All supplies enter a cleanroom robot through one panel low on its back. Positions are x from the swivel axis and z from the base's underside.

- Frame behind it: M4 threads at x 90 and 170, z 52 and 271.
- Neighbours' edges: floor plate at z 12, rear cover at x 79.5 and z 292.5, side cover at x 180.
- Power and signal sockets at x 127, z 110 and 170: bodies 28 across, four M3 screws on a 29 square.
- Air nipple at x 127, z 50: 46 bore, four M3 on a 48 square.
- Vacuum union, M14, at x 127, z 215.
- Sockets must come off from outside with the panel in place, and their shells must be earthed through it.
- Loads: plugs and a hose pulled by hand.
- 120 panels a year.

Because the sockets come off from outside, their screws need threads in the panel itself. That sets the thickness: 3 mm gives an M3 screw six turns, where 1.5 mm cover sheet would give three.

Earthing rules out paint and anodising, so the panel is 304 stainless, passivated and left bare. Its frame screws can't be trusted as the earth: they go in with thread locker, which insulates, and the power socket carries 200 V. So the panel has an earth point of its own: a 5.5 mm hole at x 127, z 250, takes an M5 screw with a nut and serrated washers, which holds a lead to the base's protective earth. The wiring's designer is asked for that lead, 2.5 mm² with M5 ring terminals, and the floor plate's designer for a separate M5 thread to end it on. The sockets' shells are painted, and their screws take thread locker too, so the sockets' buyer is asked to order them with the back of the flange bare metal, where it lies on the panel.

The outline runs from x 80 to 179.5 and z 12 to 292, which leaves 0.5 mm to the covers. Socket holes are 28.5 mm, the air hole matches the nipple's 46 mm bore, and the union gets 14.5 mm. Four 4.5 mm holes hold the panel to the frame. The blank is laser-cut flat, then drilled and tapped in a jig, so the twelve M3 threads keep their squares.

CAD program (build123d, mm):

```python
"""Connector panel, drawn flat: x is the brief's x, y is the brief's z, and z runs through the thickness, from the outer face at 0 to the frame at 3."""

import math
from build123d import *

FRAME_X = 180
FLOOR_T = 12
COVER_GAP = 0.5
COVER_ROWS = [52, 271, 482, 623, 796]
COVER_INSET = 10
PANEL_X, PANEL_H, PANEL_T = 80, 280, 3  # the connector panel
PORT_X, PORT_D, PORT_PITCH = 127, 28, 29
POWER_Z, SIGNAL_Z, INLET_Z = 110, 170, 215
EXHAUST_Z = 50
EXHAUST_BORE = 46
EXHAUST_PITCH = 48
PANEL_EARTH_Z = 250  # the panel's own earth screw, over the vacuum union
THREAD_PITCH = {3: 0.5, 4: 0.7, 5: 0.8, 6: 1, 8: 1.25, 12: 1.75}
CLEARANCE = {3: 3.4, 4: 4.5, 5: 5.5, 6: 6.6, 8: 9, 12: 13.5}
COUNTERBORE = {4: 8, 5: 9.5, 6: 11, 8: 14, 12: 20}
CUT = Mode.SUBTRACT
BELOW = (Align.CENTER, Align.CENTER, Align.MAX)


def both_sides(points):
    """The points and their mirror images about x = 0."""
    return [(side * x, y) for side in (1, -1) for x, y in points if x or side > 0]


def both_edges(points):
    """The points and their mirror images about y = 0."""
    return [(x, side * y) for side in (1, -1) for x, y in points if y or side > 0]


def on_top(points, z):
    """Seats on a face that looks up; a seat's z points out of its hole."""
    return [Pos(x, y, z) for x, y in points]


def rounded(corners, r=0):
    """A polygon, anticlockwise, with its corners rounded."""
    with BuildSketch() as sketch:
        Polygon(*corners, align=None)
        if r:
            fillet(sketch.vertices(), r)
    return sketch.sketch


def oblong(x0, x1, y0, y1, r=0):
    return rounded([(x0, y0), (x1, y0), (x1, y1), (x0, y1)], r)


def prism(sketch, z0, z1, mode=Mode.ADD, draft=0):
    """The sketch from z0 to z1; with draft it narrows toward z1."""
    face = Pos(0, 0, z0) * sketch
    if draft and z1 < z0:
        face = Pos(0, 0, z0) * mirror(sketch, Plane.XZ, mode=Mode.PRIVATE).rotate(Axis.X, 180)
    return extrude(face, abs(z1 - z0), dir=(0, 0, math.copysign(1, z1 - z0)), taper=draft, mode=mode)


def drilled(seats, d, depth):
    with Locations(*seats):
        Cylinder(d / 2, depth, align=BELOW, mode=CUT)


def tapped(seats, m, depth, through=False):
    drilled(seats, m, depth)
    if not through:
        drilled(seats, m - THREAD_PITCH[m], depth + 3 * THREAD_PITCH[m])


def cleared(seats, m, depth, sunk=0):
    """Clearance holes, counterbored if the head is sunk."""
    drilled(seats, CLEARANCE[m], depth)
    if sunk:
        drilled(seats, COUNTERBORE[m], sunk)


PANEL_POINTS = [(x, z) for x in (PANEL_X + COVER_INSET, FRAME_X - COVER_INSET) for z in COVER_ROWS[:2]]
PORT_POINTS, EXHAUST_POINTS = (both_edges(both_sides([(pitch / 2, pitch / 2)])) for pitch in (PORT_PITCH, EXHAUST_PITCH))


def moved(points, by):
    return [(x + by[0], y + by[1]) for x, y in points]


FRONT_HALF = FRAME_X - COVER_GAP
PORTS, EXHAUST_AT = [(PORT_X, z) for z in (POWER_Z, SIGNAL_Z)], (PORT_X, EXHAUST_Z)
PORT_SCREWS = [p for port in PORTS for p in moved(PORT_POINTS, port)] + moved(EXHAUST_POINTS, EXHAUST_AT)

with BuildPart() as panel:
    prism(oblong(PANEL_X, FRONT_HALF, FLOOR_T, FLOOR_T + PANEL_H, 2), 0, PANEL_T)
    cleared(on_top(PANEL_POINTS, PANEL_T), 4, PANEL_T)
    drilled(on_top(PORTS, PANEL_T), PORT_D + 0.5, PANEL_T)
    drilled(on_top([EXHAUST_AT], PANEL_T), EXHAUST_BORE, PANEL_T)
    tapped(on_top(PORT_SCREWS, PANEL_T), 3, PANEL_T, through=True)
    drilled(on_top([(PORT_X, INLET_Z)], PANEL_T), 14.5, PANEL_T)  # for the M14 bulkhead union
    cleared(on_top([(PORT_X, PANEL_EARTH_Z)], PANEL_T), 5, PANEL_T)  # for the earth screw, with a nut and serrated washers

result = panel.part
```
